- Where it sits: in the gap between a chromed steel beam and the wall of a small carriage that locks onto it, in a height gauge.
- Gap: 2.08 mm wide, 5.5 mm deep, 20 mm long and open at both ends. Datum: the carriage's lower end, z 0, and the beam's mid-thickness.
- Locking: an M4 screw presses on it at z 9 with up to 190 N.
- Keeping it in place: a set screw with a 2 mm dog point, 1 mm long, stands out of the wall at z 16.5.
- When unlocked, the carriage must slide freely. When locked, the beam must not be marked.
- Light oil; 3,000 a year.

Brass is softer than the chromed beam, so the lock screw's force can pass through it without scarring the sliding edge. C360 is available as drawn flat, which leaves only sawing and one drilled hole.

A thickness of 2 mm leaves 0.08 mm of play in the gap before plating, enough to slide without preload. The strip is 4.5 mm wide and 19.5 mm long, so it bears over nearly the whole carriage. The average pressure at full lock is about 190 / (4.5 × 19.5) = 2.2 MPa.

The hole, 2.2 mm across at z 16.5, fits over the dog point and stops the strip from sliding out of the open ends. The dog is 1 mm long and ends about 1 mm short of the beam.

The model, in FreeCAD:

```python
"""Carriage gib."""

import FreeCAD as App
import Part
from FreeCAD import Vector

GIB_W = 4.5
GIB_HOLE = 2.2
GIB_T, GIB_L = 2, 19.5  # the carriage's flat gib bears from end to end
CARRIAGE_H = 20
CARRIAGE_GIB_SCREW = 16.5

gib = Part.makeBox(GIB_T, GIB_W, GIB_L, Vector(0, -GIB_W / 2, (CARRIAGE_H - GIB_L) / 2))
hole = Part.makeCylinder(GIB_HOLE / 2, GIB_T + 2, Vector(-1, 0, CARRIAGE_GIB_SCREW), Vector(1, 0, 0))
gib = gib.cut(hole)

result = gib
Part.show(result)
```
